The lower end of a suspension spring has to be centred on an aluminium wheel carrier. The spring is 22 mm outside and 17 mm inside. The carrier offers a flat saddle 20 mm wide with an M5 thread, 10 mm deep, on the spring's axis. A 15 mm rubber bump stop hangs inside the spring, its face 23 mm above the saddle at rest; the wheel must be able to rise 10 mm and then land on it. Spring and bump stop together press with up to 221 N. 200 are needed a year, for damp rooms.

One turned piece can hold the spring and meet the bump stop. With the stop 23 mm above the saddle and 10 mm of travel wanted, the seat has to be 13 mm high.

A 24 mm flange, 3 mm thick, carries the 22 mm spring. It overhangs the saddle by 2 mm on each side. A 16 mm spigot rises 10 mm inside the coils, with 0.5 mm of play all round and a chamfer to lead the spring on.

The M5 cap screw goes through the middle. Its head sits in a 9 mm recess, 5.5 mm deep, so it stays 0.5 mm below the face that strikes the rubber. A 16 mm screw then reaches 8.5 mm into the carrier.

The loads are small, so 6061 bar does. It is turned, drilled and parted off, then faced underneath.

The model, in CadQuery:

```python
"""Spring seat."""

import cadquery as cq

CLEAR = {3: 3.4, 4: 4.5, 5: 5.5, 6: 6.6, 10: 10.5}
SEAT_D, SEAT_T, SEAT_H, SEAT_SPIGOT, SEAT_CUP, SEAT_SINK = 24, 3, 13, 16, 9, 5.5

result = (
    cq.Workplane("XY")
    .circle(SEAT_D / 2)
    .extrude(SEAT_T)
    .union(cq.Workplane("XY").circle(SEAT_SPIGOT / 2).extrude(SEAT_H).faces(">Z").edges().chamfer(1))
    .cut(cq.Workplane("XY").circle(CLEAR[5] / 2).extrude(SEAT_H))
    .cut(cq.Workplane("XY").workplane(offset=SEAT_H - SEAT_SINK).circle(SEAT_CUP / 2).extrude(SEAT_SINK))
)
```
